- One sheet of a servo motor's stator core. The stack's edge is also the motor's outside wall. Datum: shaft axis, angles from +x; mm.
- Inside turns an eight-pole rotor, 100 across, at up to 4000 rpm. Peak torque 100 N m.
- Twelve coils, one per tooth, the first at 0°. A needle 2.8 wide lays the wire from the bore.
- Each tooth's insulator has a 2.9 peg at radius 76.5.
- Four M6 tie bolts at radius 84, from 22.5°.
- Two 6 mm dowels at radius 84, at 67.5° and 247.5°, pressed into aluminium end pieces. They locate and earth the core. Their spacing scatters by 0.09 and grows 0.12 more than steel when hot.
- Flange-bolt washers, at 45° and every 90° on, limit the outline to 174 across in those directions.
- 4.22 million a year.

Eight poles at 4000 rpm reverse the flux at 267 Hz, so the sheet is 0.35 mm M270-35A to limit iron loss. Millions of pieces justify a progressive die.

The outline is an octagon 171 across its flats, just inside the bolt washers. The bore of 101.4 leaves a 0.7 air gap. Teeth are 14 wide. Behind each slot lies at least 8.7 of iron in all, more than the 7 needed to carry half a tooth's flux each way. A slot mouth of 4 passes the 2.8 needle.

Two round dowel holes would fight the end pieces as they warm. So one hole is round, 5.97, which grips its dowel, centres the core and earths it. The other is a radial slot of the same width with 0.3 of room each way, against 0.21 needed. Its flanks still stop the core from turning.

The model, in FreeCAD:

```python
"""Stator lamination."""

import math
import FreeCAD as App
import Part
from FreeCAD import Vector

BODY_AF = 171  # the octagon across its flats
TIE_R = 84
TIE_ANGLE = 22.5
TIE_HOLE = 6.6
DOWEL_ANGLE = 67.5
DOWEL_D = 6
DOWEL_FIT = 0.03
DOWEL_FLOAT = 0.3  # each way along the line of the dowels, in the core's slot for the lower one, whose flanks grip it
STATOR_SHEET = 0.35
TEETH = 12
STATOR_BORE = 101.4
TOOTH_W, SLOT_MOUTH, SHOE_R, YOKE_R, SLOT_BACK_W = 14, 4, 54, 74.5, 18.5
SLOT_CORNER_R = 1
PEG_R, PEG_D = 76.5, 3

ORIGIN = Vector(0, 0, 0)
Z = Vector(0, 0, 1)


def polar(radius, degrees):
    return radius * math.cos(math.radians(degrees)), radius * math.sin(math.radians(degrees))


def circle_of(radius, count, start=0):
    return [polar(radius, start + 360 * k / count) for k in range(count)]


TIES = circle_of(TIE_R, 4, TIE_ANGLE)
DOWELS = circle_of(TIE_R, 2, DOWEL_ANGLE)


def prism(points, corners, radius):
    """A polygon as thick as the sheet, with its upright edges at the given corners rounded."""
    outline = Part.makePolygon([Vector(x, y, 0) for x, y in points + points[:1]])
    solid = Part.Face(outline).extrude(Z * STATOR_SHEET)
    edges = [
        e for e in solid.Edges
        if any(math.hypot(e.CenterOfMass.x - x, e.CenterOfMass.y - y) < 1e-3 for x, y in corners)
    ]
    return solid.makeFillet(radius, edges)


def octagon(af, corner=1.0):
    points = circle_of(af / 2 / math.cos(math.pi / 8), 8, 22.5)
    return prism(points, points, corner)


def slot_wall(gap):
    """One slot, about the x axis, from one lip round the back to the other lip."""
    pitch = math.radians(180 / TEETH)
    beside_tooth = lambda u, v: (u * math.cos(pitch) + v * math.sin(pitch), v * math.cos(pitch) - u * math.sin(pitch))
    root = (SHOE_R - TOOTH_W / 2 * math.sin(pitch)) / math.cos(pitch)
    side = [(SHOE_R, -gap / 2), beside_tooth(root, TOOTH_W / 2), beside_tooth(YOKE_R, TOOTH_W / 2), beside_tooth(YOKE_R, SLOT_BACK_W)]
    return side + [(x, -y) for x, y in reversed(side)]


def stator_slots():
    wall = slot_wall(SLOT_MOUTH)
    points = [(STATOR_BORE / 2 - 1, -SLOT_MOUTH / 2)] + wall + [(STATOR_BORE / 2 - 1, SLOT_MOUTH / 2)]
    slot = prism(points, wall[1:-1], SLOT_CORNER_R)
    return [slot.rotated(ORIGIN, Z, (180 + 360 * k) / TEETH) for k in range(TEETH)]


def hole(diameter, centre):
    return Part.makeCylinder(diameter / 2, STATOR_SHEET, Vector(centre[0], centre[1], 0))


def dowel_slot(width, travel, centre, angle):
    r, t = width / 2, travel
    outline = Part.Wire([
        Part.LineSegment(Vector(-t, -r, 0), Vector(t, -r, 0)).toShape(),
        Part.Arc(Vector(t, -r, 0), Vector(t + r, 0, 0), Vector(t, r, 0)).toShape(),
        Part.LineSegment(Vector(t, r, 0), Vector(-t, r, 0)).toShape(),
        Part.Arc(Vector(-t, r, 0), Vector(-t - r, 0, 0), Vector(-t, -r, 0)).toShape(),
    ])
    slot = Part.Face(outline).extrude(Z * STATOR_SHEET)
    slot.rotate(ORIGIN, Z, angle)
    slot.translate(Vector(centre[0], centre[1], 0))
    return slot


# turned so that the seam of the bore falls in a slot mouth
bore = hole(STATOR_BORE, (0, 0)).rotated(ORIGIN, Z, 180 / TEETH)

cutters = [bore] + stator_slots()
cutters += [hole(PEG_D, p) for p in circle_of(PEG_R, TEETH)]
cutters += [hole(TIE_HOLE, p) for p in TIES]
# the round hole locates the core, and the radial slot clocks it
cutters.append(hole(DOWEL_D - DOWEL_FIT, DOWELS[0]))
cutters.append(dowel_slot(DOWEL_D - DOWEL_FIT, DOWEL_FLOAT, DOWELS[1], DOWEL_ANGLE))

lamination = octagon(BODY_AF).cut(cutters)

result = lamination
Part.show(result)
```
